The shaft joins the spinning bell of a small propeller motor to its two bearings. Heights are from the motor's foot. The bearings have 2 mm bores and 3 mm inner rings, and sit at 0 to 2.5 and 9.5 to 12 mm; their outer rings begin at 3.3 mm diameter. The aluminium bell has a blind 2.00 mm bore from 12.5 up to 18 mm, with a 0.2 mm chamfer at its mouth, and its face must stay 0.5 mm above the upper bearing.

Under the lower bearing come a 0.5 mm shim and a 0.4 mm retaining clip for a 1.5 mm neck. The rotor should float 0.15 mm and lift out for service. Nothing may reach lower than -4 mm. Speed is 20,000 rpm under load, upward pull 3.9 N, and fast flips tilt the bell with up to 0.17 N·m. We use 16,000 a year, in dusty air.

The bearings fix the diameter, so bending decides the material. At the upper bearing 0.17 N·m on a 1.99 mm journal gives 170 / 0.77 = about 220 MPa, and propeller strikes add to that. Stainless 420, turned, hardened and then ground, has the strength, and resists rust without a plating that would upset the fits.

The journal is 1.99 mm, so it slides out of the bearings. The upper end is 2.02 mm, a 0.02 mm press in the bell, 5 mm long. Between them stands a collar 3 mm across and 0.5 thick. The bell is pressed down to it, which sets the gap, and it touches only the bearing's inner ring.

The journal meets the collar just where the bending peaks. No grinding wheel leaves a sharp corner there, and even one of 0.02 mm would triple the stress, to about 660 MPa, more than the steel endures. So that corner has a radius of 0.05 to 0.08 mm, drawn at 0.065: more would hold the collar off the inner ring, whose own corner may be as small as 0.08 mm. At 0.05 mm the step still raises the stress about 2.4 times, to 220 x 2.4 = about 530 MPa in a flip, against the 600 MPa or so that hardened 420 endures, so strikes have little to spare.

The corner above the collar, where the 2.02 mm end begins, can see the same 0.17 N·m: 170 / 0.81 = about 210 MPa. A corner of 0.02 mm would triple that too, to about 630 MPa, so this one has a radius of 0.1 to 0.15 mm, drawn at 0.125, which the chamfer at the mouth of the bell's bore clears. At 0.1 mm the step doubles the stress, to about 420 MPa.

The clip groove is 1.5 mm in diameter and 0.5 wide, with its lower wall at -1.05 mm. Shim, clip and 0.15 mm of float add up to that, so the float comes from the turned length and not from the press. Below the lower bearing the groove carries only the 3.9 N pull and no bending.

The part in CadQuery (millimetres):

```python
"""Motor shaft."""

import cadquery as cq

TUBE_TOP = 12
SHAFT_D = 2
JOURNAL_D = SHAFT_D - 0.01
SHIM_T = 0.5
COLLAR_D, COLLAR_T = 3, 0.5  # the bell is pressed down to the shaft's collar, which stands on the upper bearing
CEILING_Z = TUBE_TOP + COLLAR_T
SHAFT_TOP = 17.5
SHAFT_END = -2
SHAFT_PRESS = 0.02
JOURNAL_FILLET = 0.065  # 0.05 to 0.08: the bearing's own corner may be as small as 0.08
HEAD_FILLET = 0.125  # 0.1 to 0.15: clears the chamfer of the bell's bore
CLIP_GROOVE_D, CLIP_GROOVE_W, CLIP_T, LEAD_IN = 1.5, 0.5, 0.4, 0.2  # DIN 6799 1.5
END_FLOAT = 0.15  # of the rotor, set by the shaft's length from collar to groove and not by the press
GROOVE_Z = -SHIM_T - CLIP_T - END_FLOAT

r, head, groove, collar = JOURNAL_D / 2, (SHAFT_D + SHAFT_PRESS) / 2, CLIP_GROOVE_D / 2, COLLAR_D / 2

result = (
    cq.Workplane("XZ")
    .moveTo(0, SHAFT_END)
    .lineTo(r - LEAD_IN, SHAFT_END)
    .lineTo(r, SHAFT_END + LEAD_IN)
    .lineTo(r, GROOVE_Z)
    .lineTo(groove, GROOVE_Z)
    .lineTo(groove, GROOVE_Z + CLIP_GROOVE_W)
    .lineTo(r, GROOVE_Z + CLIP_GROOVE_W)
    .lineTo(r, TUBE_TOP - JOURNAL_FILLET)
    .tangentArcPoint((r + JOURNAL_FILLET, TUBE_TOP), relative=False)
    .lineTo(collar, TUBE_TOP)
    .lineTo(collar, CEILING_Z)
    .lineTo(head + HEAD_FILLET, CEILING_Z)
    .tangentArcPoint((head, CEILING_Z + HEAD_FILLET), relative=False)
    .lineTo(head, SHAFT_TOP - LEAD_IN)
    .lineTo(head - LEAD_IN, SHAFT_TOP)
    .lineTo(0, SHAFT_TOP)
    .close()
    .revolve(360, (0, 0, 0), (0, 1, 0))
)
```
